Six microphones sit on a board under the crown of a robot's head and listen through 1.5 mm holes in the cover. We need one part that leads the sound from each hole to its microphone, and keeps out the sound inside the head, where a servo is at work and the noise of the body's servos and loudspeaker comes in at the neck.

Datum: centre of the board's upper face, y rearward. The board is 64 x 32 mm. The microphone ports are at (±24, 0), (±12, 9) and (±12, -9). The cover's inside is curved: about 8.2 mm above the board at the front pair, 6.6 mm at the outer pair and 5.4 mm at the rear pair. Three screws pull the board straight up onto 4.4 mm bosses of the cover, at (±25, -11.5) and (0, 10). That is the only force available. 10,000 a year.

Each path has to seal at both ends, on the flat board and against a curved wall, so the part must give. Rubber does that, and pressing it in one piece puts six ducts in place at once.

A base 1.2 mm thick, an oval of 57 x 28 mm, lies on the board. It passes inside the two front screw bosses and has a hole for the rear one. Six ducts rise from it, each about 5.4 mm across with a bore of about 2 mm, a little wider than the cover's holes so that a small offset doesn't cover them.

Their tops follow the cover's curve but stand 0.8 mm too high. When the three screws draw the board home, the shortest duct is squeezed by 0.8 / 6.2 = 13 % and the longest by 9 %. All six therefore seal, though their heights differ by nearly 3 mm.

CAD program (CadQuery, mm):

```python
"""Microphone boot. Ducts from the microphones to the holes in the head cover, which squeezes them.
Origin in the middle of the robot's face, y rearward, z up; the centre of the board's upper face is at (0, 44, 63.7)."""

import math
import cadquery as cq

WALL = 2.5
DRAFT = 0.75
SMALL_BOSS = 4.4
HEAD = ((0, -100, 100, -67, 68, 2.75, 2.75), (2.5, -102.3, 102.3, -70, 70.3, 2.75, 2.75), (8, -105, 105, -73.3, 72.8, 2.7, 2.7), (26, -108, 108, -75, 75, 2.6, 2.6),
        (55, -102, 102, -70, 71.5, 2.5, 2.5), (82, -84, 84, -57, 59, 2.4, 2.4), (102, -56, 56, -37, 39.5, 2.2, 2.2), (112, -25, 25, -16, 18, 2, 2),
        (114, -8, 8, -5, 6, 2, 2))
BOOT_SQUEEZE = 0.8
MIC_BOARD, MIC_Y, MIC_Z = (64, 32, 1.2), 44, 62.5
MIC_SCREWS = ((-25, -11.5, 8), (25, -11.5, 8), (0, 10, 5.8))  # x, y and the depth of the pilot
MICS = ((24, 0), (12, 9), (-12, 9), (-24, 0), (-12, -9), (12, -9))


def tan(degrees):
    return math.tan(math.radians(degrees))


def pegs(root, tip, d, draft=DRAFT):
    """Round bosses or cored holes at the microphones, of diameter d at their tips, growing toward their roots."""
    cone = cq.Solid.makeCone(d / 2 + (tip - root) * tan(draft), d / 2, tip - root)
    return cq.Workplane("XY", origin=(0, MIC_Y, root)).pushPoints(MICS).eachpoint(lambda loc: cone.moved(loc), True)


def outline(z, x0, x1, y0, y1, before, behind):
    """A rounded outline at height z, widest at y = 0."""
    x, half, edges, steps = (x0 + x1) / 2, (x1 - x0) / 2, [], 14
    for deep, power in ((y0, before), (y1, behind)):
        turns = [k * math.pi / 400 for k in range(401)]
        rise = [math.sin(t) ** (2 / power) if 0 < k < 400 else 0 for k, t in enumerate(turns)]
        fine = [cq.Vector(x + half * math.copysign(abs(math.cos(t)) ** (2 / power), math.cos(t)), deep * r, z) for t, r in zip(turns, rise)]
        run = [0]
        for a, b in zip(fine, fine[1:]):
            run.append(run[-1] + (b - a).Length)
        spots = [(sum(r <= s for r in run) - 1, s) for s in (run[-1] * k / steps for k in range(1, steps))]
        points = [fine[0], *(fine[i] + (fine[i + 1] - fine[i]) * ((s - run[i]) / (run[i + 1] - run[i])) for i, s in spots), fine[-1]]
        ways = [cq.Vector(0, way * deep, 0).normalized() * (run[-1] / steps) for way in (1, -1)]
        edges.append(cq.Edge.makeSpline(points, tangents=ways, parameters=[float(k) for k in range(len(points))], scale=False))
    return cq.Wire.assembleEdges(edges)


def even(rows, count):
    """Rows at even steps, on curves that pass through the given ones and never overshoot them."""
    steps = [math.hypot(b[0] - a[0], max(abs(v - u) for u, v in zip(a[1:5], b[1:5]))) for a, b in zip(rows, rows[1:])]
    rates = [[(v - u) / h for u, v in zip(a, b)] for a, b, h in zip(rows, rows[1:], steps)]
    slopes = [rates[0], *([2 * p * q / (p + q) if p * q > 0 else 0 for p, q in zip(a, b)] for a, b in zip(rates, rates[1:])), rates[-1]]
    out = []
    for i in range(count):
        s, k = i * sum(steps) / (count - 1), 0
        while k < len(steps) - 1 and s > steps[k]:
            s, k = s - steps[k], k + 1
        t, h = s / steps[k], steps[k]
        out.append([(1 + 2 * t) * (1 - t) ** 2 * a + t * (1 - t) ** 2 * h * p + t * t * (3 - 2 * t) * b + t * t * (t - 1) * h * q
                    for a, b, p, q in zip(rows[k], rows[k + 1], slopes[k], slopes[k + 1])])
    return out


def skin(rows, wall=0, count=12):
    """A smooth solid along z through the rows; with wall, the room that far inside it."""
    rows, wires, outward = even(rows, count), [], (-1, 1, -1, 1)
    for k, (z, *sides, before, behind) in enumerate(rows):
        a, b = rows[max(k - 1, 0)], rows[min(k + 1, count - 1)]
        slopes = [(b[i] - a[i]) / (b[0] - a[0]) * way for i, way in enumerate(outward, 1)]
        shift = wall * math.sin(math.atan(sum(slopes) / 4))
        sides = [v - way * (wall * math.hypot(1, s) - shift * s) for v, s, way in zip(sides, slopes, outward)]
        wires.append(outline(z + shift, *sides, before, behind))
    return cq.Solid.makeLoft(wires)


BACKWARD = cq.Plane(origin=(0, 0, 0), xDir=(-1, 0, 0), normal=(0, 1, 0))


def head_form(wall=0):
    return cq.Workplane(obj=skin(HEAD, wall, 22).moved(cq.Location(BACKWARD)))


z = MIC_Z + MIC_BOARD[2]
result = (
    cq.Workplane("XY", origin=(0, MIC_Y, z))
    .ellipse(28.5, 14)
    .moveTo(*MIC_SCREWS[2][:2])
    .circle(SMALL_BOSS / 2 + 0.2)
    .extrude(1.2)
    .union(pegs(z + 1, z + 12, 5.2, 1))
    .intersect(head_form(WALL - BOOT_SQUEEZE))
    .cut(pegs(z, z + 12, 1.8))
)
```
